A carrier's wheel turns on two ball bearings on a fixed axle between two frame rails. One of these parts fills the gap on each side of the wheel.

- The rails' facing sides are 175 mm apart.
- The bearings' outer faces are 151 mm apart. Their inner rings are 28.6 mm across, and the outer rings begin at 29.2 mm.
- The axle is a 19.96 mm tube.
- An M12 bolt through the axle draws the rails together and clamps everything, with up to 35 kN.
- The bolt passes each rail through a slot along the rail, 13 mm high and 43 mm long, in which the axle is shifted to tension the chain.
- The wheel must slip in between the rails by hand, with the parts already on the axle.
- Only the bearing's inner ring may be touched.
- Wet and muddy; 2,400 a year.

The gap on each side is (175 - 151) / 2 = 12 mm. I make the part 11.75 mm long, which leaves 0.25 mm a side to slip the wheel in. The bolt then springs the rails shut over it.

The outside is 30 mm. That alone would touch the bearing's outer ring, so a 1 mm chamfer brings the end face down to 28 mm, inside the 28.6 mm inner ring. The chamfer also leads the part in between the rails. Both ends have it, so it can't be fitted the wrong way round.

The 21 mm bore slides freely over the axle. Between bore and chamfer about 249 mm² of face remains, so 35 kN presses on the bearing with 140 MPa. At the rail the slot crosses the face on both sides of the bore and takes away about 87 mm². The other 162 mm² bear 216 MPa. Mild steel S235 yields at 235 MPa, so it takes that, with about 8% to spare. It is tube, parted and faced on a lathe, then zinc plated against the wet.

The model, in CadQuery:

```python
"""Axle spacer."""

import cadquery as cq

UNIT_W = 235
TUBE = 30
FACE_V = UNIT_W / 2
WEB_V = FACE_V - TUBE
HUB_L = 151
SPACER_D = 30
SPACER_BORE = 21
SPACER_LEAD = 1
STACK_PLAY = 0.25
SPACER_L = WEB_V - STACK_PLAY - HUB_L / 2


spacer = (
    cq.Workplane("XY")
    .circle(SPACER_D / 2)
    .circle(SPACER_BORE / 2)
    .extrude(SPACER_L)
    .edges(cq.selectors.RadiusNthSelector(-1))
    .chamfer(SPACER_LEAD)
    .edges(cq.selectors.RadiusNthSelector(0))
    .chamfer(0.3)
)

result = spacer
```
